The upper doors of a solvent dryer are folded stainless pans with 12 mm of depth and 378 mm of width inside, closed by a removable back sheet. Each holds a 4 mm glass pane of 292 × 652 mm, whose lower corner on the free side is cut out by 88 × 216; its rubber edging needs 2 mm of room all round. The pan's bottom flange lies 18 mm below the pane, and a latch 20 mm square sits 357 mm above the pane's centre, midway across. Design what surrounds the pane, stiffens the door against twisting and takes the back's fixings. From the pane's centre, a door stay needs fixings 364 mm up, at 98 toward the hinge and 104 toward the free edge. On the hinge side, fixings must stay within 160 mm, inside a foam seal. It serves left and right doors: 24 a year.

A ring that fills the pan's 12 mm depth touches both the door's front and its back sheet. Welded to the front and screwed to the back, it makes the door a closed box, which resists twisting far better than an open pan.

I cut it from 12 mm 304 plate by laser. The opening is 296 × 656, the pane plus 2 mm all round, and follows the cut-out corner. The sides are 24 mm wide and the top and bottom 14.

Six M4 holes lie 6.5 mm outside the opening along the sides. On the hinge side that puts them 154.5 mm from the centre, with their heads just inside the seal. Two ears, 30 mm wide, rise from the top edge to take the stay's screws. The holes go right through and the ring is flat, so the same piece turned over fits the other door.

The model, in FreeCAD:

```python
"""Window frame. Welded into an upper door: it keeps the door from twisting, and bears the pane's weight.

y is the height above the floor: the pane's centre lies at x = 0, y = 1636, and the hinge is toward -x.
"""

import FreeCAD as App
import Part
from FreeCAD import Vector

SEAM = 2
DOOR_GAP = 3
WINDOW_R = 25
WINDOW_LAP = 8
DRYER_SHEET_T = 2
DRYER_OPENING = 772
DRYER_DOOR_W = (DRYER_OPENING - SEAM) / 2 - DOOR_GAP
DRYER_DOORS = {"lower": (170, 968, 928, 843), "upper": (1287, 2035, 1993, 1403)}  # z of sill, head, latch, pull
DRYER_WINDOW, DRYER_WINDOW_Z, DRYER_NOTCH = (276, 636), 1636, (88, 216)
DRYER_PAN_D = 14
DRYER_PIVOT_IN = 10
STAY_R = (75, 91)
STAY_DROP = 27
STAY_RIB = (300, 16)
GLAZING_ROOM, WINDOW_FRAME_W, WINDOW_EAR, BACK_SCREW_IN = 2, (24, 14), (30, 30), 6.5  # round the pane; sides, and top and bottom


def round_corners(solid, r):
    """Fillet the upright edges of a prism."""
    return solid.makeFillet(r, [e for e in solid.Edges if e.BoundBox.ZLength > 1])


def pad(w, h, r, zs, at=(0, 0)):
    """A boss or pocket with round corners, between two heights."""
    corner = Vector(at[0] - w / 2, at[1] - h / 2, min(zs))
    return round_corners(Part.makeBox(w, h, abs(zs[1] - zs[0]), corner), r)


def drill(shape, places, d, depth):
    return shape.cut([Part.makeCylinder(d / 2, depth, Vector(*at)) for at in places])


def window_corners(side, wider=0, higher=0):
    """Of a dryer window, notched round the pull, and grown by that much a side; seen from inside."""
    w, h = DRYER_WINDOW[0] / 2 + wider, DRYER_WINDOW[1] / 2 + higher
    step, shelf = w - DRYER_NOTCH[0], DRYER_NOTCH[1] - h
    return [(side * x, DRYER_WINDOW_Z + y) for x, y in ((-w, -h), (step, -h), (step, shelf), (w, shelf), (w, h), (-w, h))]


def dryer_window(side, depth, wider=0, higher=None):
    points = [Vector(x, y, 0) for x, y in window_corners(side, wider, higher or wider)[::side]]
    outline = Part.Face(Part.makePolygon(points + points[:1]))
    return round_corners(outline.extrude(Vector(0, 0, depth)), WINDOW_R)


def stay_ears():
    """x of the screws under both ends of the stay's rib, on a right door."""
    return [DRYER_PIVOT_IN + reach - DRYER_DOOR_W / 2 for reach in (sum(STAY_R) / 2, STAY_RIB[0] - WINDOW_EAR[0] / 2)]


def back_screws():
    """Of the upper right door: down both sides of its window frame, inside the gasket, and two at the stay."""
    edge = WINDOW_LAP + GLAZING_ROOM
    (hinge, foot), (step, _), (_, shelf), (free, _), (_, top), _ = window_corners(1, edge + BACK_SCREW_IN, -WINDOW_R)
    ear = DRYER_DOORS["upper"][1] - STAY_DROP - 8
    return [*[(hinge, z) for z in (foot, DRYER_WINDOW_Z, top)], (step, foot), (free, shelf), (free, top), *[(x, ear) for x in stay_ears()]]


edge, t = WINDOW_LAP + GLAZING_ROOM, DRYER_PAN_D - DRYER_SHEET_T
top = DRYER_WINDOW_Z + DRYER_WINDOW[1] / 2 + edge + WINDOW_FRAME_W[1]

frame = dryer_window(1, t, *[edge + wide for wide in WINDOW_FRAME_W])
for x in stay_ears():
    frame = frame.fuse(pad(WINDOW_EAR[0], 2 * WINDOW_EAR[1], 8, (0, t), (x, top)))
frame = frame.removeSplitter()
frame = frame.cut(dryer_window(1, t, edge))
frame = drill(frame, [(*at, 0) for at in back_screws()], 4, t)

result = frame
Part.show(result)
```
